Near the floor, the two counter-side legs of a child's kitchen tower need a tie that keeps them 440 mm apart and helps the frame to resist racking, up to a sideways push of about 100 N at the top, where the loaded tower would tip. Each leg has an upright pocket 6 mm deep, 18.8 mm wide and 60.8 mm high with 5 mm corner radii, and through its centre comes an M6 bolt that reaches 52 mm past the leg's inner face, is threaded over its last 30 mm, and must keep 6 mm of thread when slackened by 20 mm. The tie gets splashed and mopped, and 3,000 are needed a year.

A square shoulder, clamped hard, is what resists racking. The rail is therefore 452 mm long and ends on the pocket floors, with the bolt in the middle of a 60 mm high end. That gives the clamping force a lever of about 30 mm either way.

It is 18 mm plywood, routed to an exact length so that the legs stand parallel, with the ends bored in a jig, and then painted. The long edges are rounded by 5 mm, which matches the pocket corners left by the cutter.

The bolt screws into a steel barrel nut, whose thread lasts through repeated opening better than a screw in a plywood edge. The nut's centre is 31 mm inside the leg's face, so 6 mm of thread stays engaged when the bolt is slackened by 20 mm. Its cross bore stops 4 mm short of the far face, and the end bore runs 6 mm past the bolt's tip.

The model, in OpenSCAD:

```openscad
// Lower rail.

$fn = 96;

BOARD = 18; // birch plywood
SPAN = 440; // between the legs
HOUSING = 6; // depth of the pockets
INSIDE_R = 5;
HOUSED_L = SPAN + 2 * HOUSING; // the rail reaches into both legs
LOWER_RAIL_W = 60;
BOLT_HOLE_D = 7;
BOLT_HOLE_IN = 58; // from the leg's inner face
BARREL_L = 10;
BARREL_HOLE_D = 10.2;
BARREL_Y = SPAN / 2 - 31;
BOTH = [-1, 1];
eps = 0.01;

// A cross board about its middle: y along it, z through it, its long edges rounded.
module board(width, length, edge_r) {
    rotate([90, 0, 0])
        linear_extrude(height = length, center = true)
            offset(r = edge_r)
                square([width - 2 * edge_r, BOARD - 2 * edge_r], center = true);
}

function bolt_depth(length) = BOLT_HOLE_IN + (length - SPAN) / 2;

module barrel_holes() {
    for (s = BOTH)
        translate([0, s * BARREL_Y, BARREL_L / 2 - BOARD])
            cylinder(h = BOARD, d = BARREL_HOLE_D);
}

module bolt_holes() {
    depth = bolt_depth(HOUSED_L);
    for (s = BOTH)
        translate([0, s * (HOUSED_L / 2 - depth), 0])
            rotate([-s * 90, 0, 0])
                cylinder(h = depth + eps, d = BOLT_HOLE_D);
}

difference() {
    board(LOWER_RAIL_W, HOUSED_L, INSIDE_R);
    bolt_holes();
    barrel_holes();
}
```
